A flat transducer box hangs under the lid of an ultrasonic bath. This part closes the box on top and is what the lid's frame holds it by.

- The box is an open pan of 2 mm stainless, 590 x 630 mm outside, whose walls end at this part.
- The frame is 25 mm tube of mild steel, painted after welding, 610 x 670 mm outside, centred on the box. It lies flat on the part.
- Two tubular stubs stand on the part, on the middle line along the 630 mm side, 195 mm from the centre each way. They have a 32 mm collar and a 10.5 mm bore. One passes a 5 mm lead, the other a vent, so no pressure builds up.
- The whole box weighs 19 kg.
- Alkaline steam and splashes; the box must stay watertight.
- 12 a year.

The part is a lid for a pan and carries load only near its edge. The frame's tubes begin 280 mm from the middle and the pan's long walls end at 295 mm, so the box's 190 N passes from wall to frame over a few millimetres of sheet. With the box vented, nothing presses on the wide middle. Stainless 304 of 1.5 mm is enough, and it takes a watertight weld to the 2 mm pan.

The blank is laser cut to 590 x 630 mm, the pan's outline, with corners of 2 mm radius, and stays flat.

Two holes of 14.5 mm lie under the stubs. They are 4 mm wider than the stubs' bores, so a stub welded slightly off centre leaves no sheet edge to chafe the lead, and the 32 mm collars still cover them well. The back is welded to the frame before it closes the box, with 309L filler because it joins stainless to mild steel. The seams to the pan and the stubs are then passivated by brush; those to the frame are painted with it, as they would rust bare.

The part in CadQuery (millimetres):

```python
"""Lid back."""

import cadquery as cq

BOX_BACK_T = 1.5
CONDUIT_PITCH = 390
CONDUIT_BORE = 10.5
PAN_W = 590
PAN_L = 630

result = (
    cq.Workplane("XY")
    .rect(PAN_W, PAN_L)
    .extrude(BOX_BACK_T)
    .edges("|Z")
    .fillet(2)
    .faces(">Z")
    .workplane(origin=(0, 0, BOX_BACK_T))
    .pushPoints([(0, -CONDUIT_PITCH / 2), (0, CONDUIT_PITCH / 2)])
    .hole(CONDUIT_BORE + 4)
)
```
